We need a seal where a terminal stem leaves the top of a porcelain bushing on an oil-filled transformer. The stem is plain there, 12 mm in diameter. Take the porcelain's flat top face as datum: it has a 14 mm hole round the stem and is at least 38 mm across. A porcelain cap comes down over it, with a round recess of 32 mm whose roof ends 6.4 mm above the datum. A hard stop fixes that height, so the nut can't close it further. The cap's own hole is also 14 mm. Inside is mineral oil at up to 90 °C, between -36 and +30 kPa. Outside are rain and frost to -20 °C. The stem doesn't move in service. Four go in each transformer, 1,200 a year.

The ring has to seal on the stem as well as on both porcelain faces. NBR stands the oil, and a plain flat ring can be cut from sheet with a steel-rule die.

The free thickness is 8 mm. In the 6.4 mm gap that is a squeeze of 20%. The bore is 10 mm, so the ring is stretched over the 12 mm stem and still grips it when squeezing tries to spread it.

The outside is 26 mm. Rubber keeps its volume, so the recess must have room to spare. The ring holds about 3,600 mm³ and the space round the stem about 4,400 mm³. Squeezed, the ring spreads to some 29 mm and stays clear of the 32 mm wall, so it doesn't load the porcelain outward.

The part in OpenSCAD (millimetres):

```openscad
// Small stem seal. The origin is the ring's middle, which in place lies 3.2 above the porcelain's top face.

$fn = 96;

stem_seal_t = 8;
stem_seal = [26, 10];  // outside and bore, drawn free; the ring is stretched over its stem, and still grips it when it is squeezed

eps = 0.01;

module flat_ring(outside, bore, thickness) {
    difference() {
        cylinder(d = outside, h = thickness, center = true);
        cylinder(d = bore, h = thickness + 2 * eps, center = true);
    }
}

flat_ring(stem_seal[0], stem_seal[1], stem_seal_t);
```
